A 120 mm square, 25 mm deep cooling fan of 150 g must stand upright inside the side wall of a mobile robot's base, held from the floor plate only. Measured from the floor plate's top and from the fan's inner face, the fan's two lower holes are 31.5 mm up and 52.5 mm to each side of the middle, its centre is 84 mm up, and the floor has M4 threads 45 mm to each side and 25 mm inboard. The M4 x 30 fan screws come from the fan's outer side, where no hand or spanner reaches behind them; the base shakes as it drives, and 200 brackets are needed a year.

The fan weighs only 1.5 N, so access and thread decide the shape. An L of laser-cut mild steel with one bend needs no tooling. At 4 mm thick, the upright takes the fan screws in its own M4 threads, nearly six turns, and no nuts are needed behind it. Threadlocker keeps these two screws and the two in the floor from working loose as the base shakes.

The bracket is as wide as the fan, 120 mm. Its foot runs 36 mm inboard under the screws' heads. The bend has an inner radius of 4 mm and ends 8 mm from the corner; the floor holes lie 17 mm beyond it and the fan holes 23.5 mm, so bending doesn't pull them oval.

The upright stops 38.5 mm above the floor, 7 mm over the hole centres. It covers the lowest 11.5 mm of the fan's round opening, about 6% of the flow area, which I accept for having just two screws and one piece.

The part in CadQuery (millimetres):

```python
"""Fan bracket, drawn where it sits in the robot: the floor plate's top is z = 46, the fan's inner face is y = 261, and inboard is toward -y."""

import cadquery as cq

CLEAR = {2: 2.4, 2.5: 2.9, 3: 3.4, 4: 4.5, 5: 5.5, 6: 6.6, 8: 9}

STEEL_T = 4
FLOOR_Z, PLATE_T = 34, 12
GRILLE_Z = 130
FAN, FAN_Y, FAN_SCREWS = (120, 25, 105), 261, [(x, 236) for x in (-45, 45)]

foot_z = FLOOR_Z + PLATE_T
seat_z = GRILLE_Z - FAN[2] / 2
top_z = seat_z + 7
bend_r = 2 * STEEL_T  # outer radius; the inner radius is the sheet's thickness
bend_y, bend_z = FAN_Y - bend_r, foot_z + bend_r
foot_end = bend_y - 28

bracket = (
    cq.Workplane("YZ")
    .moveTo(foot_end, foot_z)
    .lineTo(bend_y, foot_z)
    .tangentArcPoint((FAN_Y, bend_z), relative=False)
    .lineTo(FAN_Y, top_z)
    .lineTo(FAN_Y - STEEL_T, top_z)
    .lineTo(FAN_Y - STEEL_T, bend_z)
    .tangentArcPoint((bend_y, foot_z + STEEL_T), relative=False)
    .lineTo(foot_end, foot_z + STEEL_T)
    .close()
    .extrude(FAN[0] / 2, both=True)
)

screw_holes = (
    cq.Workplane("XY", origin=(0, 0, foot_z))
    .pushPoints(FAN_SCREWS)
    .circle(CLEAR[4] / 2)
    .extrude(STEEL_T)
)

fan_seats = (
    cq.Workplane("XZ", origin=(0, FAN_Y, 0))
    .pushPoints([(s * FAN[2] / 2, seat_z) for s in (1, -1)])
    .circle(4 / 2)
    .extrude(STEEL_T)
)

result = bracket.cut(screw_holes).cut(fan_seats)
```
